Design the gear that takes the drive from the motor's pinion to the next gear in a toy's gearbox. It runs free on a fixed steel pin, 1.5 mm across. Positions along the pin are z, in mm.

The motor's pinion is acetal, with 9 teeth of module 0.5 and 20 degrees, shifted outward by 0.3 modules. It lies 9.75 from our pin, at z = 12.3 to 15.6. The driven gear is acetal too, with 30 teeth shifted inward by 0.3, 10 from our pin, at z = 9.3 to 11.8.

Fixed bosses end at z = 8.6 and 15.5 on our pin. Another boss, 3.5 across, stands on the driven gear's pin from z = 12 outward.

The motor gives up to 1.5 mN m and turns at up to 16,000 rpm. The gears are greased once, for life. The yearly need is 200,000.

The centre distances set the teeth: 30 to mesh with the 9-tooth pinion, and 10 to drive the 30-tooth gear. I mould both in one piece, so no joint has to carry the torque. Nylon keeps acetal from running on acetal at either mesh.

The large wheel is 2.5 mm wide, at z = 12.8 to 15.3, wholly inside the pinion's width. Its tip radius of 7.85 clears the neighbouring boss by 0.4 mm. The small gear is 4 mm long and overlaps the driven gear by 0.5 mm or more at each end. The whole gear has 0.2 mm of play to each boss.

At full motor torque it carries 1.5 × 30 / 9 = 5 mN m, or 2 N at the small gear's 2.5 mm pitch radius. That bends a tooth to about 9 MPa, which is light for nylon. The 1.62 mm bore leaves a 1.2 mm wall under the small teeth.

The part in build123d (millimetres):

```python
"""First gear."""

import math
from build123d import *

MODULE, PRESSURE_ANGLE, SHIFT, BACKLASH = 0.5, 20, 0.3, 0.1
PINION_TOOTH, WHEEL_TOOTH = (0.85, 1.25), (1, 1.1)  # addendum and dedendum, in modules
STAGES = [(9, 30), (10, 30), (9, 39)]  # 43.3 to 1
GEAR_BORE = 1.62
GEAR_END = 15.8
GEAR_FACE = 2.5
FIRST_FROM, FIRST_WHEEL = 8.8, 12.8  # where along its pin each gear and its large wheel begin


def ring_of(points):
    return Wire.make_polygon([Vector(p) for p in points])


def turned(profile):
    """A solid of revolution about z, from (radius, z) corners."""
    return Solid.revolve(Plane.XZ * Face(ring_of(profile)), 360, Axis.Z)


def cut(*shapes):
    add(list(shapes), mode=Mode.SUBTRACT)


def teeth(count, shift):
    """Involute teeth, the first one on +x; a pinion's are shifted outward, a wheel's inward."""
    angle = math.radians(PRESSURE_ANGLE)
    addendum, dedendum = PINION_TOOTH if shift > 0 else WHEEL_TOOTH
    pitch = MODULE * count / 2
    base, tip, root = pitch * math.cos(angle), pitch + MODULE * (addendum + shift), pitch - MODULE * (dedendum - shift)
    involute = lambda a: math.tan(a) - a
    thick = MODULE * (math.pi / 2 + 2 * shift * math.tan(angle)) - BACKLASH / 2
    half = lambda r: thick / (2 * pitch) + involute(angle) - involute(math.acos(min(base / r, 1)))
    start = max(base, root)
    radii = [start + (tip - start) * k for k in (0, 0.2, 0.55, 1)]
    edges = []
    for k in range(count):
        at = lambda r, side, tooth=k: Vector(r, 0).rotate(Axis.Z, 360 * tooth / count + math.degrees(side * half(r)))
        for side in (-1, 1):
            edges.append(Edge.make_spline([at(r, side) for r in radii]))
            if root < start:
                edges.append(Edge.make_line(at(root, side), at(start, side)))
        edges += [Edge.make_line(at(tip, -1), at(tip, 1)), Edge.make_line(at(root, 1), at(root, -1, k + 1))]
    return Face(Wire(edges))


def gear(count, shift, z0, z1):
    return Solid.extrude(Pos(0, 0, z0) * teeth(count, shift), (0, 0, z1 - z0))


def bore(z0, z1, d, lead=0.25):
    """A hole with a lead-in at z0."""
    way = math.copysign(lead, z1 - z0)
    return turned([(0, z0), (d / 2 + lead, z0), (d / 2, z0 + way), (d / 2, z1), (0, z1)])


wheel_teeth = STAGES[0][1]
pinion_teeth = STAGES[1][0]
start = FIRST_FROM
wheel_from = FIRST_WHEEL

with BuildPart() as part:
    add(gear(pinion_teeth, SHIFT, start, wheel_from))
    add(gear(wheel_teeth, -SHIFT, wheel_from, wheel_from + GEAR_FACE))
    cut(bore(start, GEAR_END, GEAR_BORE))

result = part.part
```
